The switch housing is evacuated and filled with SF6, to 0.04 MPa gauge, through one self-closing valve. This is the valve's fixed part. All positions are along its axis from the housing's front face.

- Behind the face: a cast-in brass insert with an M16 × 1.5 thread, 1.5 to 15 mm deep, and a seat Ø22 × 1.5 in its face for an 18 × 2 O-ring.
- Poppet: a spring presses its 7 × 2.5 O-ring forward with 42 N, to seal at 12 mm deep. Its Ø7 stem, with a Ø7.8 barb beside the ring, reaches 10 mm in front of the face. The filling nozzle pushes it back 3 mm.
- Cap: hexagon 24 mm, thread M20 × 1.5 from 16.5 to 26.5 mm, floor at 30 mm with a 12 × 2 O-ring in a Ø16 seat. The nozzle uses the same thread.
- A 4 mm plate lies on the housing, with a 29 mm hole round the valve.

The joint must hold for life. Quantity: 2,000 a year.

Three O-rings close against this part, so it needs three clean flat faces square to one bore. Turned brass gives them, with each end cut and threaded in its own chucking.

The inner end stands 12 mm deep and is the poppet's seat: a flat from the Ø8 bore out to Ø14, which takes the whole 12 mm ring. The bore clears the barb and leaves π/4 × (8² − 7²) = 12 mm² round the stem for the gas. The stem's tip lies 20 mm inside the mouth, where nothing pushes it by chance.

The Ø26 collar covers the insert's seat and squeezes its 2 mm ring to 1.5, or 25%. A 3 mm relief under it lets it seat fully. It passes the plate's hole with 1.5 mm to spare all round. Its flats are 24 mm apart, the cap's spanner size, and start 5 mm up, just clear of the plate.

The front thread runs from 20 to 30 mm, so the cap holds on 6.5 mm of it when its floor meets the end.

The model, in FreeCAD:

```python
"""Valve body."""

import FreeCAD as App
import Part
from FreeCAD import Vector

THREAD_RELIEF = (2.5, 3)
VALVE_D, VALVE_HEAD, VALVE_FLATS, VALVE_FLATS_Z = 26, 11, 24, 5
CAP_DEPTH = 16.5
CAP_FLOOR = 13.5
VALVE_THREAD = (16, 12)
CAP_THREAD = (20, 10)
VALVE_BORE = 8
VALVE_SEAT, VALVE_END = -VALVE_THREAD[1], CAP_DEPTH + CAP_FLOOR


def stepped(start, *steps):
    """A turned body along z from start; each step is (diameter, the z at which it ends)."""
    cylinders, z = [], start
    for diameter, end in steps:
        cylinders.append(Part.makeCylinder(diameter / 2, end - z, Vector(0, 0, z)))
        z = end
    return cylinders[0].multiFuse(cylinders[1:]).removeSplitter()


def flats_cut(width, start, length=20):
    """What is milled off a round head, from start upward, to leave two flats."""
    return Part.makeCompound([
        Part.makeBox(10, 2 * width, length, Vector(x, -width, start))
        for x in (-width / 2 - 10, width / 2)
    ])


def end_edge(body, z):
    """The outer edge of a turned body's end at height z."""
    circles = [
        e for e in body.Edges
        if isinstance(e.Curve, Part.Circle) and abs(e.CenterOfMass.z - z) < 1e-4
    ]
    return max(circles, key=lambda e: e.Curve.Radius)


under, relief = THREAD_RELIEF
body = stepped(
    VALVE_SEAT, (VALVE_THREAD[0], -relief), (VALVE_THREAD[0] - under, 0), (VALVE_D, VALVE_HEAD),
    (CAP_THREAD[0] - under, VALVE_END - CAP_THREAD[1]), (CAP_THREAD[0], VALVE_END),
)
body = body.makeChamfer(1, [end_edge(body, VALVE_SEAT), end_edge(body, VALVE_END)])
body = body.cut(Part.makeCylinder(VALVE_BORE / 2, VALVE_END - VALVE_SEAT + 2, Vector(0, 0, VALVE_SEAT - 1)))
body = body.cut(flats_cut(VALVE_FLATS, VALVE_FLATS_Z))

result = body
Part.show(result)
```
